This flange sits between the gear and the torque sensor of a large robot joint and holds the tube that the wires pass through. Datum: the sensor's seat, Z toward the gear.
- Gear's output ring: Ø85, flat face, M4 threads on Ø77.
- Four screw heads, Ø5.5 on Ø28, turn fast inside that ring and stand 1.5 proud of its face.
- Sensor: bore Ø48. Twelve M4 screws of class 12.9 pass through it on Ø77, at 22.5° steps from 30°, every fourth place empty from the first. Its spokes, 5 wide, lie at the empty places and must flex freely.
- Tube Ø15, bonded; wire bore Ø13.
- At z = −6: two M2.5 standoffs at (0, ±11.5), and two M2.5 threads at (15, ±4) that may stay empty.
- Grease on the gear side. Torque 218 Nm in a stop. 1,200 a year.

Nearly every surface is round about one axis, so it is turned, then drilled and grooved. 7075-T6 is light and strong enough for a 4 mm plate clamped between two steel parts.

Torque passes by friction. Twelve M4 screws at about 6 kN and a friction of 0.12 hold 12 × 6,000 × 0.12 × 0.0385 = 330 Nm, against 218.

A lip 2.5 high centres the gear's ring, and a Ø48 boss centres the sensor. Inside the ring a recess 2.1 deep clears the turning screw heads by 0.6 mm. Under each spoke a groove 8 wide and 0.4 deep keeps the flange from touching it.

The tube sits in a Ø15 bore against a shoulder, and the Ø13 mouth is rounded to 0.8 mm to spare the wires. The standoff holes go through, because a screw always shuts them. The other two are blind, or grease would leak when they are empty.

The model, in build123d:

```python
"""Large output flange. The sensor's seat, the brief's datum, lies at z = 5 here; Z runs toward the gear."""

import math
from functools import cache
from build123d import *

GAP = 1  # running gap between two links
RATIO = 101  # a 100 to 1 gear whose flexspline is held
EFFICIENCY = 0.65  # of a gear with its two seals
PITCH = {2: 0.4, 2.5: 0.45, 3: 0.5, 4: 0.7, 6: 1, 10: 0.75, 12: 0.75, 20: 1.5, 77: 0.75}
CLEAR = {2.5: 2.9, 3: 3.4, 4: 4.5, 8: 9}
CAP_HEAD = {2.5: (4.5, 2), 3: (5.5, 2.5), 4: (7, 3)}  # ISO 4762: head, key
PILOT, PILOT_PLAY = 2.5, 0.01  # height of the lip that centres the gear's ring, and play of the lip and of the sensor's boss: fine-turned to H7 on j6, drawn home by the screws
SOCKET_WALL, SOCKET_DEPTH = 5, 10
SPOKES = 4
SPLINE_HOLES = 16
RELIEF_W = 8
RELIEF_DEPTH = 0.4
GAUGE_POSTS = [(0, 11.5), (0, -11.5)]
BEARINGS = {6807: (35, 47, 7), 6806: (30, 42, 7), 6707: (35, 44, 5), 6705: (25, 32, 4), 6702: (15, 21, 4), 6701: (12, 18, 4)}
BEARING_W = 7
SEAL_W = 4
WASHER_H = 1
SNAP_T = 1.5
CARRIER_THREAD = 7.3
ANCHOR_THREAD = 4.7
BRAKE_RIM = 1.2
HUB_L = 11
TUBE_Z = 0.5
MOUTH_ROUND = 0.8
TIP_L = 2.2
COIL_GAP = 1
NOTCH_W = 7  # way out for the motor leads
MOTOR_LEAD, BRAKE_LEAD = -25, 22  # degrees from the side leg
POST_M = 2.5
POST_H = 8
BOARD_T = 1.6
READ_GAP, MOTOR_RING_H, OUTPUT_RING_H = 1.5, 5, 4  # encoder rings run 0.6 off their chips
RING_FLOOR = 1.2
SET_RANGE = 0.3
ANCHOR_HOLES = [(15, -4), (15, 4)]
SHOULDER_T = 1.5


class ArmTrain:
    """What joints 1 to 3 share"""
    family = "Arm"
    front, rear, steady = BEARINGS[6807], BEARINGS[6806], BEARINGS[6702]
    nested, trough_depth = True, 2  # the end windings lie round the bearings, in a dish of the bearing plate and a trough of the carrier
    tube, shaft_bore, seal_d, tube_seal_d = 15, 19, 42, 21
    hub_pcd, hub_m = 28, 3
    brake_d, brake_l, brake_pcd, brake_seat, flats = 72, 15, 64, 28, 26
    brake_grams = (310, 25)
    ring_seat, board_d, post_af = 25, 76, 6
    plugs = {"side power": (22, 30), "tube power": (22, 66), "motor": (27, MOTOR_LEAD), "brake": (32, BRAKE_LEAD), "sensor": (29, -94),
             "side signal": (32, 48), "tube signal": (29, -66)}  # J1 to J7: radius, angle
    poles = "GND +48V"  # of an XT30
    speed = 150


def stacked(j):
    """Works out where each part of a joint begins, from the housing's mouth inward, and what it gives without end."""
    j.spigot_r = j.r - SOCKET_WALL
    j.bore_r = j.spigot_r + 0.5
    j.z_spigot = -GAP - SOCKET_DEPTH
    j.z_flange = j.web - GAP
    j.z_spoke = j.z_flange - j.spoke_h
    j.z_gear = j.z_flange + j.plate_t
    j.z_race = j.z_gear + j.spline_l + 0.5
    j.z_rollers = j.z_gear + j.spline_l + SHOULDER_T
    j.z_hub = j.z_gear + 1.5
    j.z_shaft = j.z_hub + HUB_L
    j.z_plate = j.z_gear + j.gear_l
    j.z_brim = j.z_plate - PILOT - 1
    j.z_front = j.z_plate - j.front_off
    j.z_snap = j.z_front - SNAP_T
    j.z_nose = j.z_snap - 1 - SEAL_W
    j.z_seat = j.z_plate + 2 * j.plate_t
    j.z_stack = j.z_front + j.front[2] + j.stack_off
    j.z_carrier = min(j.z_plate + j.plate_t, j.z_stack - 0.5 - PILOT)  # the plate's pilot stops short of the stator
    j.z_dish = j.z_stack - j.coil - COIL_GAP
    j.z_coil_end = j.z_stack + j.stack + j.coil
    j.z_wall = j.z_coil_end + COIL_GAP
    j.z_rear = j.z_wall - j.trough_depth
    j.z_brake = j.z_rear + BEARING_W + WASHER_H + 1.5
    j.z_rim = j.z_brake + BRAKE_RIM
    j.z_board = j.z_brake + j.brake_l + POST_H
    j.z_ring = j.z_board - READ_GAP - MOTOR_RING_H
    j.z_shaft_end = j.z_board - READ_GAP - RING_FLOOR - SET_RANGE
    j.z_steady = j.z_ring - 1 - j.steady[2]
    j.z_top = j.z_board + BOARD_T
    j.z_tube_end = j.z_top + READ_GAP + OUTPUT_RING_H + TIP_L
    j.coil_r = (j.motor_d / 2 - j.rim + j.gap_d / 2 + 1.3) / 2
    j.notch_r = max(j.coil_r, j.rear[1] / 2 + 1.5 + NOTCH_W / 2)
    j.post_thread = j.z_brake - j.z_wall if j.nested else CARRIER_THREAD
    j.brim_d = j.gear_pcd - 8
    j.spoke_angle = 360 / j.coupling_n  # midway between two coupling screws
    j.rated = min(j.average, math.floor(j.motor_nm * RATIO * EFFICIENCY))
    j.peak = min(j.gear_peak, 2 * j.rated)
    j.amps = round(j.motor_amps * j.rated / (j.motor_nm * RATIO * EFFICIENCY), 1)
    return j


@stacked
class Large(ArmTrain):
    """Joints 1 and 2"""
    name = "Large"
    r, main, side, bend = 60, 90, 87, 17  # radius, mouth to corner, corner to socket's end, centre-line radius
    seam = (84, -20, 65, 150)  # level at z as far as x, then an arc up to x, z
    heel_screw, lug_screw, cover_m = (-42, 31), (45, 38), 3
    coupling_n, coupling_m = 12, 4
    web, plate_t = 6, 4
    hub_bore_r, root_r, lobe_r, window_r, spoke_w, spoke_h = 24, 33, 44, 49, 5, 11.5  # torque sensor
    size, gear_d, gear_l, gear_pcd, gear_n, gear_m, gear_screw = 25, 110, 34, 102, 12, 4, 40
    spline_d, spline_l, track_d, out_pcd, out_m, out_screw = 85, 12, 87.5, 77, 4, 16
    motor_d, stack, coil, gap_d, rotor_bore, rim, stack_off = 85, 30, 5.5, 63, 51, 2.2, 6
    carrier_d, trough_w, front_off = 93, 12, 7
    gear_grams, motor_grams = (95, 490, 275, 225, 200), (379, 175, 241)
    # Wound for 0.14 N m/A: at 150 degrees a second it makes 37 V, and takes about 40 V under rated torque
    motor_nm, motor_amps, average, gear_peak = 1.9, 13.5, 140, 204  # the last two are the gear's limits
    brake, brake_nm = "Arm brake", 1.8


@stacked
class Medium(ArmTrain):
    """Joint 3"""
    name = "Medium"
    r, main, side, bend = 50, 85, 75, 10
    seam = (78, -16, 53, 135)
    heel_screw, lug_screw, cover_m = (-37, 25), (32, 36), 3
    coupling_n, coupling_m = 8, 4
    web, plate_t = 5, 3
    hub_bore_r, root_r, lobe_r, window_r, spoke_w, spoke_h = 20.5, 26, 35, 40, 3.8, 10.5  # torque sensor
    size, gear_d, gear_l, gear_pcd, gear_n, gear_m, gear_screw = 20, 90, 29, 84, 12, 3, 35
    spline_d, spline_l, track_d, out_pcd, out_m, out_screw = 70, 8.5, 72.5, 62, 3, 14
    motor_d, stack, coil, gap_d, rotor_bore, rim, stack_off = 70, 22, 5, 51, 40, 2, 5.5
    carrier_d, trough_w, front_off = 77, 10, 5
    front = BEARINGS[6707]  # slim enough to lie inside the flexspline
    gear_grams, motor_grams = (60, 315, 180, 120, 120), (196, 110, 133)
    motor_nm, motor_amps, average, gear_peak = 1, 7.7, 64, 107
    brake, brake_nm = "Elbow brake", 0.8


FLIP = Rot(180, 0, 0)


def polar(r, angle, z=0):
    return (r * math.cos(math.radians(angle)), r * math.sin(math.radians(angle)), z)


def circle_of(pcd, n, z=0, start=0):
    return [polar(pcd / 2, start + k * 360 / n, z) for k in range(n)]


def chamfered(points):
    """An outline of (r, z) corners; a third number breaks that corner."""
    out = []
    for before, p, after in zip(points[-1:] + points, points, points[1:] + points[:1]):
        for q in (before, after) if len(p) > 2 else (None,):
            t = p[2] / math.dist(p[:2], q[:2]) if q else 0
            out.append((p[0] + t * (q[0] - p[0]), p[1] + t * (q[1] - p[1])) if q else p)
    return out


def section(points):
    """Half a section through the Z axis, to be revolved."""
    with BuildSketch(Plane.XZ) as half:
        with BuildLine():
            Polyline(*chamfered(points), close=True)
        make_face()
    return half.sketch


def drill_depth(m, depth):
    return depth + 3 * PITCH[m]


@cache
def tapped(m, depth):
    """A blind tapped hole, down from z = 0."""
    core = (m - PITCH[m]) / 2
    with BuildPart() as hole:
        revolve(section([(0, 0), (m / 2, 0), (m / 2, -depth), (core, -depth), (core, -drill_depth(m, depth)), (0, -drill_depth(m, depth))]))
    return hole.part


def output_bolts(j, z=0):
    """Three of the circular spline's holes lie under each lobe of the sensor; the fourth is under a spoke."""
    holes = circle_of(j.out_pcd, SPLINE_HOLES, z, j.spoke_angle)
    return [p for k, p in enumerate(holes) if k % (SPLINE_HOLES // SPOKES)]


def flange_outline(j):
    """On the gear side a recess clears the heads of the wave generator's screws."""
    pilot, spline, tube, recess = j.hub_bore_r - PILOT_PLAY / 2, j.spline_d / 2, j.tube / 2, (j.hub_pcd + CAP_HEAD[j.hub_m][0]) / 2 + 0.5
    lip, floor = j.z_gear + PILOT, j.z_hub - j.hub_m - 0.6
    return [(tube - 1, -GAP), (pilot, -GAP, 0.3), (pilot, j.z_flange), (spline + 1.5, j.z_flange, 0.3), (spline + 1.5, lip, 0.3),
            (spline, lip, 0.3), (spline, j.z_gear), (recess, j.z_gear), (recess, floor), (tube, floor, 0.3), (tube, TUBE_Z), (tube - 1, TUBE_Z)]


def flange_threads(j):
    """Those that go through, which a screw always shuts, and the blind ones, which may stay empty: grease lies behind the flange."""
    return [[(x, y, -GAP) for x, y in spots] for spots in (GAUGE_POSTS + ANCHOR_HOLES * (j is Medium), ANCHOR_HOLES * (j is Large))]


def bore_mouth(part, end):
    return part.edges().filter_by(GeomType.CIRCLE).group_by(Axis.Z)[end].sort_by(SortBy.RADIUS)[0]


j = Large

through, blind = flange_threads(j)
with BuildPart() as part:
    revolve(section(flange_outline(j)))
    fillet(bore_mouth(part, 0), MOUTH_ROUND)
    with BuildSketch(Plane.XY.offset(j.z_flange)):  # grooves keep the sensor's spokes free
        with PolarLocations(j.root_r + 1 + j.r / 2, SPOKES, j.spoke_angle):
            SlotCenterToCenter(j.r, RELIEF_W)
    extrude(amount=RELIEF_DEPTH, mode=Mode.SUBTRACT)
    with Locations(output_bolts(j)):
        Hole(CLEAR[j.out_m] / 2)
    with Locations(through):
        Hole(POST_M / 2)
    for spot in blind:
        with Locations(Pos(spot) * FLIP):
            add(tapped(POST_M, ANCHOR_THREAD), mode=Mode.SUBTRACT)

result = part.part
```
